Circuit board for a mixer module's controls, 1,500 a year, indoors. Room: 30 x 110 mm, centred. In mm from its centre, front view (leg sections in brackets, x by y):
- Jacks: x -10, 0, 10; y 49.8, 38.3. Legs (1.2 x 0.3) at (0, -5.4), (±2.8, 3.6).
- Sliders: x -10, 0, 10; y 14.5. Legs (0.8 x 0.4) at (±1.25, ±16), (±3.25, 13.5).
- Potentiometers: (0, -9.5), (7.8, -26.7), and (0, -47.3) turned 90° anticlockwise. Legs (0.9 x 0.5) at x 0, ±2.5, y -7.5; lugs (0.8 x 1.8) at (±4.8, 0).
- Switches: (±10.6, -12.4). Legs (0.4 x 0.6) at x ±1.65, y 0, ±2.5.
- Toggle: (-7.8, -26.7). Legs (1.2 x 0.8) at y 0, ±4.7.
- Lamps: (±11, -5.2). Leads (0.5 x 0.5) at x ±1.27.
- M2.5 screws: (-0.5, -22.5), (-9.5, -50).
- Rear surface-mounted links: (0, 19), (-8, -39.5).

Legs reach 3.5 below the front face. The panel takes knob and plug forces.

The controls fill the front, so the board uses nearly all its room: 29 x 110 mm, with 0.5 mm free at each side and corners rounded to 1 mm. It is glass-epoxy, FR4, 1.6 mm thick, which leaves 1.9 mm of each leg behind it for solder.

It is drilled and routed. A flat leg needs a hole larger than its diagonal, so I size from that: the jack's 1.2 x 0.3 mm leg measures 1.24 mm across corners and gets 1.5 mm. The others follow with about 0.2 mm of play: 1.1 mm for the sliders, 1.2 mm for the potentiometers, 1.7 mm for the toggle, 0.9 mm for switches and lamps. That lets the legs of many units find their holes at once.

Round holes would leave 0.7 mm beside each flat of the potentiometer lugs, so they get slots, 2.2 x 1.3 mm, which turn with the third unit. The screw holes are 2.9 mm.

The model, in CadQuery:

```python
"""Board."""

import cadquery as cq

COLUMNS, JACK_ROWS, SLIDER_Y = (-10, 0, 10), (49.8, 38.3), 14.5
JACKS = [(x, y) for y in JACK_ROWS for x in COLUMNS]  # left in, level CV, left out, right in, pan CV, right out
SLIDERS = [(x, SLIDER_Y) for x in COLUMNS]  # low, middle, high
LEDS = [(s * 11, -5.2) for s in (-1, 1)]
SWITCHES = [(s * 10.6, -12.4) for s in (-1, 1)]  # input level, output level
TOGGLE, CV = [(s * 7.8, -26.7) for s in (-1, 1)]
PAN, LEVEL = (0, -9.5), (0, -47.3)
POTS = [(PAN, 0), (CV, 0), (LEVEL, 90)]  # place, and how the body is turned on the board
BOARD_W, BOARD_L, BOARD_T, BOARD_R = 29, 110, 1.6, 1
SPACERS = [(-0.5, -22.5), (-9.5, -50)]
SCREW_HOLE = 2.9
JACK_PINS = [(0, -5.4), (-2.8, 3.6), (2.8, 3.6)]
JACK_HOLE = 1.5
SLIDER_PINS = [(s * x, y) for s in (-1, 1) for x, y in ((1.25, -16), (3.25, 13.5), (1.25, 16))]  # cut end, wiper, boost end of each track
SLIDER_HOLE = 1.1
POT_PINS = [(k * 2.5, -7.5) for k in (-1, 0, 1)]
POT_HOLE = 1.2
POT_LUGS = [(s * 4.8, 0) for s in (-1, 1)]
POT_LUG_SLOT = (1.3, 2.2)
TOGGLE_PINS = [(0, k * 4.7) for k in (-1, 0, 1)]
TOGGLE_HOLE = 1.7
SWITCH_PINS = [(s * 1.65, k * 2.5) for s in (-1, 1) for k in (-1, 0, 1)]
SWITCH_HOLE = 0.9
LED_PINS = [(s * 1.27, 0) for s in (-1, 1)]
LED_HOLE = 0.9


def drilled_board(holes, pots=()):
    board = (
        cq.Workplane("XY")
        .box(BOARD_W, BOARD_L, BOARD_T, centered=(True, True, False))
        .edges("|Z")
        .fillet(BOARD_R)
    )
    for places, pins, d in [*holes, (SPACERS, [(0, 0)], SCREW_HOLE)]:
        points = [(x + px, y + py) for x, y in places for px, py in pins]
        board = board.cut(cq.Workplane("XY").pushPoints(points).circle(d / 2).extrude(BOARD_T))

    pot_holes = (
        cq.Workplane("XY")
        .pushPoints(POT_PINS)
        .circle(POT_HOLE / 2)
        .extrude(BOARD_T)
        .pushPoints(POT_LUGS)
        .slot2D(POT_LUG_SLOT[1], POT_LUG_SLOT[0], 90)
        .extrude(BOARD_T)
    )
    for (x, y), turn in pots:
        board = board.cut(pot_holes.rotate((0, 0, 0), (0, 0, 1), turn).translate((x, y, 0)))
    return board


result = drilled_board(
    [
        (JACKS, JACK_PINS, JACK_HOLE),
        (SLIDERS, SLIDER_PINS, SLIDER_HOLE),
        (SWITCHES, SWITCH_PINS, SWITCH_HOLE),
        ([TOGGLE], TOGGLE_PINS, TOGGLE_HOLE),
        (LEDS, LED_PINS, LED_HOLE),
    ],
    POTS,
)
```
